This is the fixed frame between a robot joint's strain wave gear and its motor. Stations run rearward from the gear's brim face.

- Gear brim: 142 across, 117 bore, twelve M5 screws on a 132 circle from 21°, each pulling 9 kN; clocking slot 3.1 wide on that circle at 36°. Peak torque 411 N m.
- In front: gear sleeve of 80.9 bore, diaphragm at −1.8, cam at −28.5.
- Bearing 45 × 58 × 7, sliding, from −16; wave spring 51.5 × 57.5 × 2 before it; then a 43 × 53 × 4 grease seal.
- Stator 102 × 14 from 6.5, end turns 74 to 89 across, 4 long. Rim notches on a 97 circle pass M2.5 screws at 60° + 90° steps and a 3 mm dowel at 270°.
- Rear closure: seats at 22.5, spigot 102.25, tight.
- The shaft enters from behind. Its magnets, 0.3 from the stator, start 22 behind the bearing's front.
- 1,000 a year.

Everything here depends on seats that share one axis, so the housing is turned from 7075-T6 bar, with stator bore, bearing seat and gear pilot cut in one chucking. It is then anodised, with these seats, the closure's bore, the dowel holes and the threads masked: a 10 µm coat would take up to 0.01 mm on diameter, which is all the play that pilot and bearing have.

The flange is 11 mm thick and carries the M5 threads. Twelve screws hold 12 × 9,000 × 0.15 × 0.066 = 1,070 N m by friction, against 411. The pilot has 0.01 mm of play in the brim.

A 65 mm hub reaches 24 mm forward, 7.9 mm clear of the sleeve and 4.5 mm short of the cam. Behind the bearing seat the bore opens to 58.2 mm. It meets the bearing while the magnets are still 3.5 mm from the stack, and so guides the shaft's front end. It does not stop the shaft from tilting: with 0.2 mm of play over the first 3 mm, the magnets could still swing over 1 mm and strike the stator. A fixture must hold the shaft's rear end on the axis as it goes in, until the closure is on.

A 3 mm land centres the stator; beyond it the bore is 102.2 mm, which leaves room for glue. The M2.5 holes are blind, with 1.5 mm of metal left toward the grease.

The model, in build123d:

```python
"""Motor housing. Flange, stator bore and the hub that carries the front bearing and its seal inside the flexspline."""

import math
from build123d import *

OUTER_D = 142
BODY_D = 108
EDGE, LEAD, SEAM_EDGE = 0.3, 0.5, 0.15  # broken edges; lead-ins of seats and pilots; edges at the body's seams
BOND = 0.02
CLOSE = 0.01  # on diameter: play of the pilot in the gear's brim, and of the front bearing in its seat; both keep the cam on the gear's axis
PITCH = {1.6: 0.35, 2: 0.4, 2.5: 0.45, 4: 0.7, 5: 0.8}
DOWEL_PRESS = 2.98
MAIN_BEARING = (45, 58, 7, 3.5, 22)  # 6809ZZ; C3, as the warm aluminium shaft grows into it
PRELOAD_SPRING = (51.5, 57.5, 2)
HUB_SEAL = (43, 53, 4)
BRIM_BORE = 117
FLANGE_PCD, FLANGE_HOLES, FLANGE_ANGLE = 132, 12, 21  # 12 x M5, threaded in this flange; the screws come from the front, through 27 of clearance holes in the gear
STATOR_D = 102
FLANGE_T, FLANGE_CHAMFER, FLANGE_BLEND, HOUSING_L = 11, 1.5, 0.4, 22.5
HOUSING_PILOT_L, HOUSING_FLOOR, LEDGE_D, LEDGE_AT = 1.2, 2, 92, 6.5
HOUSING_HUB_D = 65
HOUSING_HUB_L = 24
HOUSING_HUB_BORE = 47
HOUSING_SEAT_AT = -16
GUIDE_D = 58.2  # takes the front bearing 3.5 before the magnets meet the stack; a fixture must keep the shaft from tilting
STATOR_LAND, STATOR_SEAT_D = 3, STATOR_D + 0.2
TIE_PCD = 97  # the long screws pass through notches in the stator's yoke
UP = (Align.CENTER, Align.CENTER, Align.MIN)


def ray(along, across, angle):
    """The point that lies along a ray from the axis, and to its left."""
    c, s = math.cos(math.radians(angle)), math.sin(math.radians(angle))
    return along * c - across * s, along * s + across * c


def circle(pcd, count, start=0):
    return [ray(pcd / 2, 0, start + 360 * k / count) for k in range(count)]


FLANGE_SPOTS = circle(FLANGE_PCD, FLANGE_HOLES, FLANGE_ANGLE)
FLANGE_DOWEL_ANGLE = FLANGE_ANGLE + 180 / FLANGE_HOLES
FLANGE_DOWEL = circle(FLANGE_PCD, 1, FLANGE_DOWEL_ANGLE)
SEAT_ANGLE, STATOR_DOWEL_ANGLE = 60, 270
SEAT_SPOTS, STATOR_DOWEL = circle(TIE_PCD, 4, SEAT_ANGLE), circle(TIE_PCD, 1, STATOR_DOWEL_ANGLE)
DOWEL_SUNK = 3
TIE_THREAD = 4.8


def outline(corners):
    """The points (radius, z) of a half section, with its chamfers."""
    plain, points = [Vector(c[0] / 2, c[1]) for c in corners], []
    for k, corner in enumerate(corners):
        sides = (plain[k - 1], plain[(k + 1) % len(plain)]) if len(corner) > 2 else ()
        points += [plain[k] + (side - plain[k]).normalized() * corner[2] for side in sides] or [plain[k]]
    return [(p.X, p.Y) for p in points]


def section(corners):
    with BuildSketch(Plane.XZ) as sketch:
        Polygon(*outline(corners), align=None)
    return sketch.sketch


def drill(spots, d, z0, z1):
    with Locations(*[(x, y, min(z0, z1)) for x, y in spots]):
        Cylinder(d / 2, abs(z1 - z0), align=UP, mode=Mode.SUBTRACT)


def countersink(spots, d, z, way):
    """A 90 degree cone, d across at z, that narrows up (way 1) or down (way -1)."""
    with Locations(*[(x, y, z) for x, y in spots]):
        Cone(d / 2, 0, d / 2, rotation=(0 if way > 0 else 180, 0, 0), align=UP, mode=Mode.SUBTRACT)


def tap_blind(spots, d, z, depth):
    """A thread from z, with three pitches of core hole beyond it."""
    drill(spots, d, z, z + depth)
    drill(spots, d - PITCH[d], z, z + depth + math.copysign(3 * PITCH[d], depth))


HOUSING_SEAL_AT, HOUSING_SPRING_AT = HUB_SEAL[2] + LEAD - HOUSING_HUB_L, HOUSING_SEAT_AT - PRELOAD_SPRING[2]
HOUSING = [
    (HUB_SEAL[1], -HOUSING_HUB_L, LEAD), (HOUSING_HUB_D, -HOUSING_HUB_L, LEAD), (HOUSING_HUB_D, -HOUSING_PILOT_L),
    (BRIM_BORE - CLOSE, -HOUSING_PILOT_L, EDGE), (BRIM_BORE - CLOSE, 0), (OUTER_D, 0, EDGE), (OUTER_D, FLANGE_T, FLANGE_CHAMFER),
    (BODY_D, FLANGE_T), (BODY_D, HOUSING_L, SEAM_EDGE), (STATOR_SEAT_D, HOUSING_L, EDGE),
    (STATOR_SEAT_D, LEDGE_AT + STATOR_LAND + LEAD), (STATOR_D + BOND, LEDGE_AT + STATOR_LAND), (STATOR_D + BOND, LEDGE_AT),
    (LEDGE_D, LEDGE_AT, EDGE), (LEDGE_D, HOUSING_FLOOR), (GUIDE_D, HOUSING_FLOOR, LEAD),
    (GUIDE_D, HOUSING_SEAT_AT + MAIN_BEARING[2] + 1), (MAIN_BEARING[1] + CLOSE, HOUSING_SEAT_AT + MAIN_BEARING[2]),
    (MAIN_BEARING[1] + CLOSE, HOUSING_SPRING_AT), (HOUSING_HUB_BORE, HOUSING_SPRING_AT), (HOUSING_HUB_BORE, HOUSING_SEAL_AT), (HUB_SEAL[1], HOUSING_SEAL_AT),
]

with BuildPart() as housing:
    revolve(section(HOUSING), Axis.Z)
    fillet(housing.edges().filter_by_position(Axis.Z, FLANGE_T, FLANGE_T).sort_by(SortBy.RADIUS)[0], FLANGE_BLEND)
    drill(FLANGE_SPOTS, 5, 0, FLANGE_T)
    countersink(FLANGE_SPOTS, 5 + EDGE, FLANGE_T, -1)
    tap_blind(SEAT_SPOTS, 2.5, LEDGE_AT, -TIE_THREAD)  # blind: the gear's grease lies in front of the web
    drill(STATOR_DOWEL, DOWEL_PRESS, -HOUSING_PILOT_L, LEDGE_AT)  # its pressed dowel plugs it
    drill(FLANGE_DOWEL, DOWEL_PRESS, 0, DOWEL_SUNK + LEAD)

result = housing.part
```
